Between the base and cabinet of our mobile robot runs an open slot for the laser scanners. Behind it, the electronics need a wall against dust and fingers. Design one half, for one side of the robot; the other half meets it on the centreline at both ends.

Heights are from the floor, positions from the robot's centre:
- two posts, 40 mm square with 3 mm corners, centred 175 mm out and 345 mm fore and aft
- an M4 thread in each post's outward face, at 265 mm
- base covers: top at 240 mm, with screw heads up to 242.8 mm; their edge runs 3 mm outside the posts' outer faces
- cabinet plate: underside at 287 mm

The wall must come off sideways while the cabinet stays on. It carries no load. The two scanners stand outside the posts' corners, at opposite corners of the robot, and need a clear view. They are 62 mm across, centred 232 mm out and 403 mm fore or aft, with their tops at 279 mm. 120 a year.

Removal sideways sets the height. The lower edge is at 243 mm, just above the covers' screw heads, and the upper edge at 286.5 mm, just under the cabinet plate. The strip is thus 43.5 mm high and slides out between them. That leaves a 3 mm gap over the covers, which stops a finger but not dust. So a self-adhesive strip of soft foam, 4 mm thick and 12 mm high, is stuck along the foot of its outer face after coating, hanging down to the covers; it gives way to the screw heads. As the wall slides out, the foam passes the scanner with 0.5 mm to spare, and does no harm if it brushes it.

In plan it is a U that wraps the outer faces of both posts: 735 mm long, with legs of 196 mm that stop 0.5 mm short of the centreline. The bends have 3 mm inside radius to match the posts' corners, so the wall lies close against them and stays out of the scanners' view.

Two screws through slots of 4.5 x 6 mm hold it, both in the long face, where a key reaches them from the side. The posts are 730 mm across their outer faces. A U of just that width inside would have no play, and the powder coat or a small error in the posts' spacing would keep it from going home; round holes would allow only 0.5 mm over their 690 mm. So the U is 732 mm wide inside, for 1 mm of play at each end, and the slots lie lengthwise. The wall is centred on its posts before the screws are tightened.

The wall is of 1.5 mm 5052 sheet. It is laser-cut, takes the two tight bends without cracking, and is powder-coated. As a plain strip, though, it would be too limp to keep fingers out: a leg runs on 154.5 mm past its post, and a push of 10 N would bend its free end in by 14 mm. So the upper edge has a flange that stands out 12 mm, notched at the two bends. The flange makes the strip some 50 times as stiff, and passes 6 mm over the scanners. The same push then bends the end in by less than 0.5 mm, or by 2 mm at its foot, where the strip also twists. The play adds up to 5 mm, as the notched bend yields until the leg leans on its post. That makes 7 mm at most, too little for a finger 12 mm thick.

The part in FreeCAD (millimetres):

```python
"""Slot wall. Each half wraps the two posts of one side, and pulls out sideways over the covers.
Drawn a quarter turn round: x runs along the robot's length, and -y points out to its side. z = 0 is the floor."""

import math

import FreeCAD as App
import Part
from FreeCAD import Vector

CLEAR = {2.5: 2.9, 3: 3.4, 4: 4.5, 5: 5.5, 6: 6.6, 8: 9, 10: 11}
POST_X, POST_Y, POST, POST_R, SLOT_WALL_T, SLOT_WALL_Z = 175, 345, 40, 3, 1.5, 243
TOP_PLATE_Z = 287
SLOT_WALL_TOP = TOP_PLATE_Z - 0.5
SLOT_WALL_PLAY, SCREW_SLOT = 1, 6  # play at each end; length of the screws' slots
FLANGE_W, FLANGE_NOTCH = 12, 5  # the notch's depth, and its reach from the corner each way


def outline(points, plane):
    """A face through points; a third number rounds that corner, which must be square."""
    places = [plane.multVec(Vector(p[0], p[1], 0)) for p in points]
    corners = []
    for i, corner in enumerate(places):
        radius = points[i][2] if len(points[i]) == 3 else 0
        back = (places[i - 1] - corner).normalize() * radius
        ahead = (places[(i + 1) % len(places)] - corner).normalize() * radius
        middle = corner + (back + ahead) * (1 - math.sqrt(0.5))
        corners.append((corner + back, middle, corner + ahead, radius))
    edges = []
    for i, (start, middle, end, radius) in enumerate(corners):
        edges.append(Part.LineSegment(corners[i - 1][2], start).toShape())
        if radius:
            edges.append(Part.Arc(start, middle, end).toShape())
    return Part.Face(Part.Wire(edges))


def both(value):
    return (-value, value)


SLOT_SCREW_Z = 265


def u_band(x, y, end, radius, t, z):
    """In plan, a strip of thickness t round the front of a box that is 2 x wide and reaches to -y; its legs stop at end."""
    return outline([(-x, end), (-x, -y, radius), (x, -y, radius), (x, end), (x - t, end), (x - t, t - y, radius - t), (t - x, t - y, radius - t), (t - x, end)], App.Placement(Vector(0, 0, z), App.Rotation()))


def flange(face, plane):
    """Section of the upper edge, folded outward from the strip's outer face."""
    sign, t, low, top = (1 if face > 0 else -1), SLOT_WALL_T, SLOT_WALL_TOP - FLANGE_NOTCH, SLOT_WALL_TOP
    inside, end = face - sign * t, face + sign * FLANGE_W
    return outline([(inside, low), (inside, top, POST_R + t), (end, top), (end, top - t), (face, top - t, POST_R), (face, low)], plane)


def screw_slot(x, y, z, length, width, depth):
    """A slot along x, centred on (x, y, z) and cut towards +y."""
    r, half = width / 2, (length - width) / 2
    a, b = Vector(x - half, y, z + r), Vector(x + half, y, z + r)
    c, d = Vector(x + half, y, z - r), Vector(x - half, y, z - r)
    wire = Part.Wire([
        Part.LineSegment(a, b).toShape(),
        Part.Arc(b, Vector(x + half + r, y, z), c).toShape(),
        Part.LineSegment(c, d).toShape(),
        Part.Arc(d, Vector(x - half - r, y, z), a).toShape(),
    ])
    return Part.Face(wire).extrude(Vector(0, depth, 0))


out = POST / 2 + SLOT_WALL_T
end_face, side_face = POST_Y + out + SLOT_WALL_PLAY, POST_X + out
band = u_band(end_face, side_face, -0.5, POST_R + SLOT_WALL_T, SLOT_WALL_T, SLOT_WALL_Z).extrude(Vector(0, 0, SLOT_WALL_TOP - FLANGE_NOTCH - SLOT_WALL_Z))

# the flange, in three lengths that leave the bends free
reach = end_face - FLANGE_NOTCH
yz = App.Placement(Vector(-reach, 0, 0), App.Rotation(Vector(1, 1, 1), 120))
xz = App.Placement(Vector(0, -0.5, 0), App.Rotation(Vector(1, 0, 0), 90))
flanges = [flange(-side_face, yz).extrude(Vector(2 * reach, 0, 0))]
for x in both(end_face):
    flanges.append(flange(x, xz).extrude(Vector(0, -(side_face - FLANGE_NOTCH - 0.5), 0)))
wall = band.multiFuse(flanges).removeSplitter()

for x in both(POST_Y):
    wall = wall.cut(screw_slot(x, -side_face, SLOT_SCREW_Z, SCREW_SLOT, CLEAR[4], SLOT_WALL_T))
# after coating, a foam strip 4 x 12 is stuck along the foot of the outer face, from z = 240 up

result = wall
Part.show(result)
```
